Where one shell of a robot arm turns against the next, a gap of 1.2 mm stays open between their end faces. A PTFE ring 0.5 mm thick will rub on the moving shell. Your part fills the rest of the gap, pushes the PTFE ring against that shell, and keeps it from turning.

Both shells are 80 mm outside. Inside the gap stands a fixed round rim, 72.4 mm across, which centres the rings. The part belongs to the fixed shell and must stay on it when the joint is taken apart.

The joint swings ±178° at up to 180°/s, so the push must be light. Dust and splashes must stay out (IP54). Expect 2,400 a year.

The space left is 0.7 mm, and it varies with the machining of both shells. A solid ring would either leak or bind. Closed-cell silicone foam, 1 mm thick, is squeezed by 0.3 mm here. It follows the variation and pushes only lightly.

The ring is a flat laser-cut shape and needs no tool. Its bore is 72.6 mm, 0.1 mm clear of the rim all round, so the rim centres it. The outside is 79.6 mm, which keeps the edge 0.2 mm inside the shells, where sleeves and cloths don't catch it. That leaves a sealing face 3.5 mm wide.

It is stuck to the fixed shell. The foam grips the PTFE harder than the moving shell does, so the sliding happens on the PTFE and nothing rubs on the foam.

The part in FreeCAD (millimetres):

```python
"""Large seam ring. Stuck to the fixed shell: it presses the slide ring on, and nothing rubs on it."""

import FreeCAD as App
import Part
from FreeCAD import Vector

FOAM_T = 1  # closed-cell silicone foam, as cut
RIM = 1.2

d, shell = 70, 80
outside = shell - 0.4
bore = d + 2 * RIM + 0.2
thickness = FOAM_T

gasket = Part.makeCylinder(outside / 2, thickness)
gasket = gasket.cut(Part.makeCylinder(bore / 2, thickness + 2, Vector(0, 0, -1)))

result = gasket
Part.show(result)
```
